The part wanted joins a robot's upper body to its vertical lift. Measure forward from the rail seat and sideways from the centre.

- Behind: four size 20 guide blocks, faces 30 mm ahead, 50 mm to each side, 80 apart in height. Each has M5 threads, 6 deep, 32 across and 36 high.
- Drive: a ball nut, axis 28 mm ahead; body 36 mm, flange below with M6 holes on a 47 mm circle.
- Front: a 10 mm plate bolts to each side, 80 mm from the centre. The way out is a slot from 62 to 80 mm ahead. Behind the slot, the column's side walls stand 73 mm from the centre.
- An energy chain and its guide pass vertically, 40 to 60 mm from the centre on both sides, and come as near as 56 mm to the seat. The chain's moving end is screwed to the carriage's front by two M3 screws, 32 mm right of the centre and 14 mm apart in height, about the middle of the upper blocks.
- Limit switches look forward from 3 mm ahead of the seat.

The left plate brings in 240 N m, and the whole upper body 300 N m and 420 N. Stroke 500 mm, many times a day. 200 a year.

Guide blocks, nut and side plates must stay true to each other under 300 N m, so I make them faces of one piece, milled from a 6061 block 146 mm high. A bolted assembly would add joints in the load path.

The front plate is 14 mm thick, which leaves 2 mm on each side in the 18 mm slot. Behind it, the body thickens to meet the guide blocks. Long M5 screws go in from the front, with 40 mm of metal under their heads. Two grooves, 20 mm wide, let the chain and its guide through and still leave 23 mm of metal behind them.

Each side edge has five M6 threads and two 6 mm dowel holes, 60 mm apart. If the dowels took all of the left plate's 240 N m, each would carry 4 kN; on 6 x 8 mm of aluminium that is 83 MPa, which 6061 stands.

The nut sits in a lug at the foot. The lug's back, 4 mm ahead of the seat, is also what the limit switches sense. The middle above it is milled away to clear the screw.

The model, in CadQuery:

```python
"""Carriage. Stands on the four blocks, holds the ball nut, and reaches out through the slots on both sides. The energy chain and its guide run in its two grooves.

The rail seat lies at x = 53 and forward is -x; y counts from the centre, to the right, and z from the floor.
"""

import cadquery as cq

BOTH = (-1, 1)
CLEAR = {2.5: 2.9, 3: 3.4, 4: 4.5, 5: 5.5, 6: 6.6, 8: 9, 10: 11}
WEB_X = 53
RAIL_Y = 50
BLOCK_H = 30
BLOCK_HOLES = (32, 36)
BLOCK_GRIP = 40
BLOCKS_Z = (646, 726)
CARRIAGE_X, CARRIAGE_Z, CARRIAGE_HALF = (-25, -11), (606, 752), 80
LUG_X, LUG_TOP = WEB_X - 4, CARRIAGE_Z[0] + 36  # the nut's seat, whose back the limit switches sense
SCREW_X = WEB_X - 28
NUT_D = 36
NUT_CIRCLE = 47
CHAIN_R = 48
CHAIN_EAR_T = 14
CHAIN_EAR_Y = 16
CHAIN_EAR_HOLES = (-7, 7)
CHAIN_GROOVE, CHAIN_GROOVE_X = (40, 60), 0
CHAIN_MOVING = (CARRIAGE_X[0] - CHAIN_EAR_T, CHAIN_R, 726)
CANTILEVER_SCREWS_Z = (617, 650, 674, 686, 722)
DOWEL_D, DOWELS_Z = 6, (638, 698)  # they stand proud, to be pulled


def brick(xs, ys, zs):
    size = [abs(b - a) for a, b in (xs, ys, zs)]
    return cq.Workplane("XY", origin=(min(xs), min(ys), min(zs))).box(*size, centered=False)


def drill(plane, origin, points, d, depth):
    """Holes from those points, along the plane's normal."""
    return cq.Workplane(plane, origin=origin).pushPoints(points).circle(d / 2).extrude(depth)


BLOCK_SCREWS = [
    (s * RAIL_Y + sy * BLOCK_HOLES[0] / 2, z + sz * BLOCK_HOLES[1] / 2)
    for s in BOTH for z in BLOCKS_Z for sy in BOTH for sz in BOTH
]
MOVING_EAR = [(CHAIN_MOVING[1] - CHAIN_EAR_Y, CHAIN_MOVING[2] + up) for up in CHAIN_EAR_HOLES]
CANTILEVER_SCREWS = [(sum(CARRIAGE_X) / 2, z) for z in CANTILEVER_SCREWS_Z]
DOWELS = [(sum(CARRIAGE_X) / 2, z) for z in DOWELS_Z]

pads = WEB_X - BLOCK_H
window = (
    brick((CARRIAGE_X[1], CARRIAGE_X[1] + 40), (-28, 28), (LUG_TOP, CARRIAGE_Z[1]))
    .edges("|X and <Z")
    .fillet(11)
)
nut_screws = (
    cq.Workplane("XY", origin=(SCREW_X, 0, CARRIAGE_Z[0]))
    .polarArray(NUT_CIRCLE / 2, 45, 360, 4)
    .circle(6 / 2)
    .extrude(15)
)

carriage = (
    brick(CARRIAGE_X, (-CARRIAGE_HALF, CARRIAGE_HALF), CARRIAGE_Z)
    .union(brick((CARRIAGE_X[1], pads), (-RAIL_Y - 21.5, RAIL_Y + 21.5), CARRIAGE_Z))
    .cut(window)
    .union(brick((pads, LUG_X), (-26, 26), (CARRIAGE_Z[0], LUG_TOP)))
    .cut(drill("XY", (0, 0, CARRIAGE_Z[0]), [(SCREW_X, 0)], NUT_D, 40))
    .cut(nut_screws)
    .cut(drill("YZ", (pads, 0, 0), BLOCK_SCREWS, CLEAR[5], -50))
    .cut(drill("YZ", (pads - BLOCK_GRIP, 0, 0), BLOCK_SCREWS, 9.5, -20))
    .cut(drill("YZ", (CARRIAGE_X[0], 0, 0), MOVING_EAR, 3, 12))
)
for s in BOTH:
    side = (0, s * CARRIAGE_HALF, 0)
    carriage = (
        carriage
        .cut(brick((CARRIAGE_X[0], CHAIN_GROOVE_X), [s * y for y in CHAIN_GROOVE], CARRIAGE_Z))
        .cut(drill("XZ", side, CANTILEVER_SCREWS, 6, s * 14))
        .cut(drill("XZ", side, DOWELS, DOWEL_D + 0.03, s * 12))
    )

result = carriage
```
